A pawl inside the channel-shaped lever of a hand cutter turns on this pin.

- Lever: light alloy, 22 mm wide outside, with a 5 mm hole through both walls; the inner faces are 13.1 mm apart there.
- Pawl: two 2 mm sides, 12.4 mm over the outside, with 5.1 mm eyes.
- Load: 2.9 kN across the pin, shared by the two sides, at every squeeze.
- The pin must not turn in the lever, or it would wear the softer holes.
- At full squeeze the body's cheeks pass close by, so nothing outside the lever may be more than 10 mm across.
- It goes in from the near side, by hand tools only, after painting; the lever's width may vary by a few tenths.
- 50,000 a year.

Each side of the pawl loads the pin right beside a lever wall. Shear is low: 1.45 kN on a 4.9 mm shank is 77 MPa. Bending decides: with 3.6 mm from the middle of a pawl side to the middle of its wall, it comes to about 450 MPa. The pin is 23MnB4, cold headed, hardened for strength and wear, and nickel plated. Even at the strength of an 8.8 bolt it yields only at 640 MPa.

A domed head, 7.5 mm across and 1.8 mm high, stops it on the near side and stays inside the 10 mm limit. Under the head a 3 mm knurl stands slightly over the 5 mm hole. It bites into the alloy and keeps the pin from turning, while the rest of the shank slides in with 0.1 mm of play.

On the far side an E-clip holds it, which needs no riveting against a painted casting. The groove is 4 mm across and starts 22.5 mm from the head. That 0.5 mm beyond the lever's width takes up paint and casting scatter. The groove can be rolled, like the knurl, so the pin needs no turning.

CAD program (FreeCAD, mm):

```python
"""Pawl pin."""

import math

import FreeCAD as App
import Part
from FreeCAD import Vector

LEVER_HALF = 11
PAWL_HOLE = 5
PIN_FIT, PIN_HEAD_D, PIN_HEAD_H, PIN_END, PIN_PLAY = 0.1, 7.5, 1.8, 1.5, 0.5  # the play takes the coat and the casting's scatter
KNURL, KNURL_L = 0.09, 3  # a knurl under the head keeps a pin from turning; its ridges stand 0.2 over the hole, drawn at their mean
GROOVE_DEPTH, CLIP_T = 0.5, 0.7  # groove for a DIN 6799 clip of size 4, on the far side
hole = PAWL_HOLE
grip = 2 * LEVER_HALF

groove, length = grip + PIN_PLAY, grip + PIN_PLAY + CLIP_T + 0.05 + PIN_END
shank, knurl = (hole - PIN_FIT) / 2, (hole + KNURL) / 2
groove_r, groove_end = hole / 2 - GROOVE_DEPTH, groove + CLIP_T + 0.05

# the head's dome is a sphere centred on the axis
head_r, rise = PIN_HEAD_D / 2, PIN_HEAD_H - 0.6
dome_r = (head_r**2 + rise**2) / (2 * rise)
dome_mid = (head_r / 2, PIN_HEAD_H - dome_r + math.sqrt(dome_r**2 - (head_r / 2) ** 2))

points = [Vector(x, 0, z) for x, z in [
    (0, -length), (shank - 0.3, -length), (shank, 0.3 - length),
    (shank, -groove_end), (groove_r, -groove_end), (groove_r, -groove), (shank, -groove),
    (shank, -KNURL_L - 0.3), (knurl, -KNURL_L), (knurl, 0), (head_r, 0), (head_r, 0.6),
]]
top = Vector(0, 0, PIN_HEAD_H)
dome = Part.Arc(points[-1], Vector(dome_mid[0], 0, dome_mid[1]), top).toShape()
axis = Part.LineSegment(top, points[0]).toShape()
profile = Part.Face(Part.Wire(Part.makePolygon(points).Edges + [dome, axis]))

result = profile.revolve(Vector(0, 0, 0), Vector(0, 0, 1), 360)
Part.show(result)
```
